On the right end of our flail head, an 8 mm end plate rises above the hood as a tower for the rotor's motor. It needs a brace that keeps it square, so that the belt runs true. We build 60 heads a year.

The hood's flat steel top is a 4 mm doubler on its 4 mm sheet. The doubler stops 12 mm short of the tower, which leaves room for the weld between sheet and tower. Datum is the corner where the tower's inner face would meet the doubler's top if that ran on. The tower rises 237 mm above it. The motor's axis is at 131 mm. Its belt pulls down with about 1.2 kN, 37 mm outside the plate's middle, and a jolt can push the motor sideways with 0.7 kN.

Inward along the hood, the space is free for 320 mm. The brace stands behind the motor, near the tower's rear edge. The rotor shakes everything at 50 Hz.

The belt gives 1.2 kN x 37 mm = 44 Nm and the jolt 0.7 kN x 131 mm = 92 Nm, both bending the tower about its foot. An 8 mm plate is limp in that direction, so I add a triangular rib at right angles to it.

The rib reaches 150 mm inward. Its first 12 mm bridge the gap beside the tower, so its foot stands on 138 mm of doubler. At 6 mm thick this foot has a section modulus of 19,000 mm³ and sees only 7 MPa, so the size is for stiffness and not for strength.

It rises 224 mm, past the motor's axis and 13 mm short of the tower's top. Its tips are cut blunt, 14 mm wide at the top and 12 mm high at the inner end, because a sharp point would burn away in welding.

It is laser-cut from S235, which welds readily to the hood and tower, and needs no bend or hole.

The model, in build123d:

```python
"""Tower rib."""

import math
from build123d import *

RIB_T = 6
RIB_H = 224


def rounded(points, closed=True):
    """Lines through the points (Vector, radius), with an arc at each corner that has a radius."""
    corners = []
    for k, (p, r) in enumerate(points):
        if not r:
            corners.append((p, None, p))
            continue
        a, b = (points[k - 1][0] - p).normalized(), (points[(k + 1) % len(points)][0] - p).normalized()
        half = math.radians(a.get_angle(b)) / 2
        corners.append((p + a * (r / math.tan(half)), p + (a + b).normalized() * (r / math.sin(half) - r), p + b * (r / math.tan(half))))
    edges = []
    for k, (start, middle, end) in enumerate(corners):
        if middle is not None:
            edges.append(Edge.make_three_point_arc(start, middle, end))
        following = corners[(k + 1) % len(corners)][0]
        if (closed or k < len(corners) - 1) and (following - end).length > 1e-6:
            edges.append(Edge.make_line(end, following))
    return Wire(edges)


def upward(face):
    return face if face.normal_at().Z > 0 else -face


def outline(*points):
    """A face through corners (x, y) or (x, y, radius)."""
    return upward(Face(rounded([(Vector(p[0], p[1]), p[2] if len(p) > 2 else 0) for p in points])))


with BuildPart() as rib:
    with BuildSketch(Plane.YZ):
        add(outline((0, 0), (0, RIB_H), (-14, RIB_H, 4), (-150, 12, 4), (-150, 0)))
    extrude(amount=RIB_T / 2, both=True)

result = rib.part
```
